- Holds a battery pack down in a portable unit that may be carried at any angle.
- The pack weighs 150 g. Its top is a round cell, 18.4 mm across and 68 mm long.
- Datum: midway between two plastic posts, which stand in line with the cell, 39 mm to each side. They are 6 mm across and cored for 2.9 mm screws with 5.5 mm heads.
- The cell's crest lies 2.7 mm below the post tops. A foam pad of 14 x 50 x 4 mm goes between, bonded to this part.
- Bumps of 10 g, so 15 N upward through the pad.
- Dry, indoors. Needed: 20,000 a year.

This is a short beam on two screws. With 15 N spread over the pad's 50 mm and 78 mm between screws, the moment in the middle is 7.5 N x 26.5 mm = 200 N mm. A strip 14 mm wide and 1.5 mm thick has a section modulus of 5.25 mm3, so it sees 38 MPa, low for mild steel.

That lets the clamp stay flat: no bends, one press stroke to pierce and blank it. Galvanised sheet needs no finish indoors. The 14 mm width matches the pad, and the 88 mm length leaves 5 mm beyond each hole centre. Holes of 3.4 mm give the 2.9 mm screws room for the posts' tolerance. Corners are rounded to 4 mm, away from leads and shrink wrap.

Seated on the posts, the strip squeezes the 4 mm foam by 1.3 mm, which takes up the pack's tolerance without pressing steel on a cell.

The model, in CadQuery:

```python
"""Battery clamp."""

import cadquery as cq

BIG_CLEAR = 3.4
PLATE_T = 1.5
CLAMP = (14, 88)
CLAMP_SCREW_Y = 39
PLATE_R = 4

result = (
    cq.Workplane("XY")
    .box(*CLAMP, PLATE_T, centered=(True, True, False))
    .edges("|Z")
    .fillet(PLATE_R)
    .faces(">Z")
    .workplane(origin=(0, 0, PLATE_T))
    .pushPoints([(0, sy * CLAMP_SCREW_Y) for sy in (-1, 1)])
    .hole(BIG_CLEAR)
)
```
